- Housing of a tilting camera on top of a hospital robot. A lid closes its left end and carries camera and servo.
- Datum: the tilt axis, midway between the cheeks; x to the left, y rearward, z up.
- Cheeks: 54 mm in diameter, inner faces at x = ±21.5.
- Right cheek: a bush for a 4 mm pin, 12 mm long, on the axis; a stop groove on a radius of 16 mm, 3.8 mm wide and 2.5 mm deep, for 30° up and 60° down.
- Lid: flange from x = 19 to 21, plug of 48.6 mm diameter in to x = 15.5, two 2.2 mm tapping screws at y = 15, z = ±15.
- Camera: 12 mm lens looking forward on the axis, its tip at y = −23.1.
- Leads come from below, behind the axis, at x = −16 to −12 and about y = 9.
- The servo can drive into the stop with 0.2 Nm.
- 100 a year.

A thin cup with bosses, a peg and a flared window is quick to print and slow to machine, so I print it in tough black resin, closed end down. The peg stands 2.5 mm out of that end, so it is printed on supports, and their marks are sanded off.

It is 54 mm across like the cheeks, with 2.5 mm walls. The 49 mm bore takes the lid's plug, and two bosses rise to x = 15.5 to meet it. The closed end lies 0.5 mm from the right cheek. A boss there holds 6.5 mm of the pin, glued into a 4.1 mm hole, and 5 mm of it run in the bush.

A 3 mm peg, 2.5 mm long, runs in the stop groove. At 0.2 Nm it sees 200/16 = 12.5 N. Even with all of that at its tip, the bending stress is 12 MPa.

The lens tip is 3.9 mm inside the surface, so the window widens to 22 mm outside and does not crop the picture. A slot along the underside lets the leads flex as the drum turns. The lower screw boss stands behind the slot's rear end. If it rose from the closed end like the upper one, it would press on the leads from about 12° up and push them some 7 mm aside at 30° up. So it starts at x = −10, 1 mm beyond the slot, and its underside slopes at 45° to the wall, which prints without supports. To the rear the slot runs to 55° from straight down: if it ended 8° sooner, its end would push the leads some 2 mm at 30° up.

The part in build123d (millimetres):

```python
"""Camera drum."""

from build123d import *

UP = (Align.CENTER, Align.CENTER, Align.MIN)
CUT = Mode.SUBTRACT
PILOT = {2.2: 1.9, 2.9: 2.5}  # for tapping screws in plastic
drum_r = 27
drum_half = 21
drum_wall = 2.5
drum_lid_x = 15.5
drum_screws = [(15, 15), (15, -15)]
lower_boss_x = -10  # clear of the leads, which come in through the slot
pin = (4, 12)
stop_r = 16


def dots(points, d, plane=Plane.XY):
    with BuildSketch(plane) as circles:
        with Locations(*points):
            Circle(d / 2)
    return circles.sketch


end, bore = Plane.YZ.offset(-drum_half), 2 * (drum_r - drum_wall)
with BuildPart() as lower_boss:
    extrude(dots(drum_screws[1:], 7.6, end), amount=drum_half + drum_lid_x)
    split(bisect_by=Plane((lower_boss_x + bore / 2, 0, 0), (0, 1, 1), (2**0.5, 1, -1)))  # at 45 degrees to the wall, to print without supports
with BuildPart() as drum:
    extrude(dots([(0, 0)], 2 * drum_r, end), amount=2 * drum_half - 2)
    extrude(dots([(0, 0)], bore, end.offset(drum_wall)), amount=2 * drum_half, mode=CUT)
    extrude(dots(drum_screws[:1], 7.6, end), amount=drum_half + drum_lid_x)
    add(lower_boss.part)
    extrude(dots(drum_screws, PILOT[2.2], Plane.YZ.offset(drum_lid_x)), amount=-8, mode=CUT)
    extrude(dots([(0, 0)], 9, end), amount=7.5)
    extrude(dots([(0, 0)], pin[0] + 0.1, end), amount=6.5, mode=CUT)
    extrude(dots([(0, stop_r)], 3, end), amount=-2.5)
    with Locations(Plane.XZ.offset(drum_r - 5)):
        Cone(6, 11, 5, align=UP, mode=CUT)
    with BuildSketch(Plane.YZ.offset(-17)):
        with BuildLine(mode=Mode.PRIVATE):
            cable_way = CenterArc((0, 0), drum_r - 1, 230, 90)
        SlotArc(cable_way, 4.6)
    extrude(amount=6, mode=CUT)

result = drum.part
```
